Three of these tie a small robot's base together, at the front, middle and rear; one design must serve all three places. They lie between two side rails whose inner faces are 145 mm apart and whose tops and undersides are 15 mm apart. Flat 2 mm plates with 3.4 mm holes run across from rail to rail, above and below, so the faces must be flush.

Measured from the rail's middle, screws fall anywhere between 10 and 69 mm to either side, and fitters will add sensors at places we don't know yet. The shop stocks M3 × 6 screws and ordinary M3 nuts, 5.5 mm across flats and 2.4 high.

Worst load, on the rear rail: two plates on its rear face, each with two screws at mid-height, bring in 1.03 N·m from the posts above, twisting it. Dry rooms. We need 60 a year.

Screws at unknown places rule out drilled holes, so I take ready-anodised 15 × 15 mm slotted profile in 6063, saw it to 145 mm and deburr it. Sixty short lengths a year need nothing more.

The slot in each face is 5.8 mm wide inside, so a 5.5 mm nut slides along it but can't turn. Behind a 1.2 mm lip there is 2.6 mm for the 2.4 mm nut. An M3 × 6 screw through a 2 mm plate reaches 4 mm in, and the slot is 5.1 mm deep, so the tip stays clear of its floor.

Nuts go in only at the rail's ends, since the slot's mouth is 3.4 mm wide, and the side rails close both ends. So before those go on, slide spare nuts for the sensors into every slot, some in each stretch between the plates' screws. Without a spare there, a later sensor means taking the frame apart.

The twist pries on the rail's edge, 7.5 mm from the screws: 1,030 / 7.5 / 4 = 34 N a screw. Under one nut the two lips shear over 2 × 5.5 × 1.2 = 13 mm², under 3 MPa. The profile also has a 2.5 mm centre bore.

The model, in build123d:

```python
"""Cross rail, drawn standing on end: its length runs along Z, with its middle at the origin. All four faces are alike."""

from build123d import *

CUT = Mode.SUBTRACT
RAIL, RAIL_BORE = 15, 2.5
SLOT_MOUTH, SLOT_LIP, SLOT_W, SLOT_H, SLOT_DEPTH = 3.4, 1.2, 5.8, 2.6, 5.1  # takes ISO 4032 M3 nuts
GROOVE_FROM, GROOVE_TO, GROOVE_DEPTH = 4.6, 6.7, 1.7
CROSS_LEN = 145


def rail_outline():
    """The 15 x 15 profile: a nut slot in each face, and a groove on either side of it."""
    half, mouth, wide = RAIL / 2, SLOT_MOUTH / 2, SLOT_W / 2
    eighth = [(mouth - 0.1, half - SLOT_DEPTH), (wide, half - SLOT_LIP - SLOT_H), (wide, half - SLOT_LIP), (mouth, half - SLOT_LIP), (mouth, half),
              (GROOVE_FROM, half), (GROOVE_FROM, half - GROOVE_DEPTH), (GROOVE_TO - GROOVE_DEPTH, half - GROOVE_DEPTH), (GROOVE_TO, half)]
    quarter = eighth + [(half, half)] + [(v, u) for u, v in reversed(eighth)]
    return [(u * c + v * s, v * c - u * s) for c, s in ((1, 0), (0, 1), (-1, 0), (0, -1)) for u, v in quarter]


length = CROSS_LEN

with BuildPart() as part:
    with BuildSketch():
        Polygon(*reversed(rail_outline()), align=None)
        Circle(RAIL_BORE / 2, mode=CUT)
    extrude(amount=length / 2, both=True)

result = part.part
```
